- Two of these tie a grapple's jaws together, so that they close evenly: 300 a year.
- Pin centres 407.8 mm apart.
- Each end takes a pressed bush, 43 mm outside, on a 35 mm pin.
- Each end swings in a gap of 26 mm between a lug and an arm.
- Pivot tubes of 76 mm diameter lie with their axes 82 mm from the pin centre at one end and 84 mm at the other.
- At the 82 mm end a cylinder pin of 40 mm diameter also crosses the gap, beyond the rod's end, with its axis 53.9 mm from the pin centre.
- When one jaw meets a stone alone, each rod carries up to 105 kN, in push or pull.
- Exposed to stones and mud.

A 26 mm gap less 0.5 mm of float each side gives a 25 mm plate. I cut it by laser from wear steel, since stones can reach it.

The shank is 34 mm wide: 105,000 / (34 x 25) = 124 MPa. In push it would buckle only at about 550 kN, five times the load.

The eyes have a radius of 31 mm, which leaves 9.5 mm of wall round each bush and 221 MPa in pull. They clear the pivot tubes by 82 - 38 - 31 = 13 mm. The cylinder pin is nearer, at 53.9 - 20 - 31 = 2.9 mm, so the eye beside it has no room to grow. Fillets of 31 mm lead from eye to shank, so there is no sharp neck.

Both bush seats are bored in one holding. Their distance sets how evenly the jaws meet, and a laser-cut hole wouldn't hold a press fit.

The model, in OpenSCAD:

```openscad
// Link rod.

$fn = 96;

function polar(r, angle, centre = [0, 0]) = centre + r * [cos(angle), sin(angle)];

PIVOT_X = 226;
PIVOT_Z = 455;
ARM_Y = 87;
SHELL_AT = [172, -119];
SHELL_R = 195;
LEAN = 2.5;

// A place on the straight leg of the shell, from the centre of its curve.
function leg(out, down) = polar(down, LEAN - 90, polar(out, LEAN, SHELL_AT));

BLADE_T = 20;
BLADE_LAND = 4;
TIP_OUT = SHELL_R + BLADE_T - BLADE_LAND;
TIP_DOWN = (PIVOT_Z + leg(TIP_OUT, 0)[1]) / cos(LEAN);
TIP = leg(TIP_OUT, TIP_DOWN);
SWING = atan2(TIP[0], -TIP[1]) + asin(PIVOT_X / norm(TIP));  // from open until the blades meet

// Where a place on a jaw lies once the blades meet.
function shut(place) = [
    place[0] * cos(SWING) + place[1] * sin(SWING),
    place[1] * cos(SWING) - place[0] * sin(SWING)
];

function span(eye) = [2 * PIVOT_X + eye[0], -eye[1]];

LEFT_EYE = [0, -84];
RIGHT_EYE_WAY = polar(1, 144);
OPEN_SPAN = span(LEFT_EYE);
SHUT_SPAN = span(shut(LEFT_EYE));
LINK_CRANK = (OPEN_SPAN * OPEN_SPAN - SHUT_SPAN * SHUT_SPAN) / 2
    / (shut(RIGHT_EYE_WAY) * SHUT_SPAN - RIGHT_EYE_WAY * OPEN_SPAN);
RIGHT_EYE = LINK_CRANK * RIGHT_EYE_WAY;
LUG_T = 12;
LUG_Y = 49;
LINK_PIN_D = 35;
END_FLOAT = 0.5;
LINK_Y = LUG_Y + LUG_T + END_FLOAT;
LINK_T = ARM_Y - END_FLOAT - LINK_Y;
LINK_W = 34;
LINK_EYE_R = 31;
LINK_BUSH = [LINK_PIN_D, 43, LINK_T, 0, 0];
LINK_FROM = [-PIVOT_X - LEFT_EYE[0], PIVOT_Z + LEFT_EYE[1]];
LINK_TO = [PIVOT_X + RIGHT_EYE[0], PIVOT_Z + RIGHT_EYE[1]];
LINK_L = norm(LINK_TO - LINK_FROM);

eps = 0.1;

module plan() {
    // fillets where the bar runs into the eyes
    offset(r = -LINK_EYE_R) offset(delta = LINK_EYE_R) {
        translate([0, -LINK_W / 2]) square([LINK_L, LINK_W]);
        for (x = [0, LINK_L])
            translate([x, 0]) circle(LINK_EYE_R);
    }
}

module rod() {
    difference() {
        linear_extrude(LINK_T) plan();
        for (x = [0, LINK_L])
            translate([x, 0, -eps]) cylinder(d = LINK_BUSH[1], h = LINK_T + 2 * eps);
    }
}

rod();
```
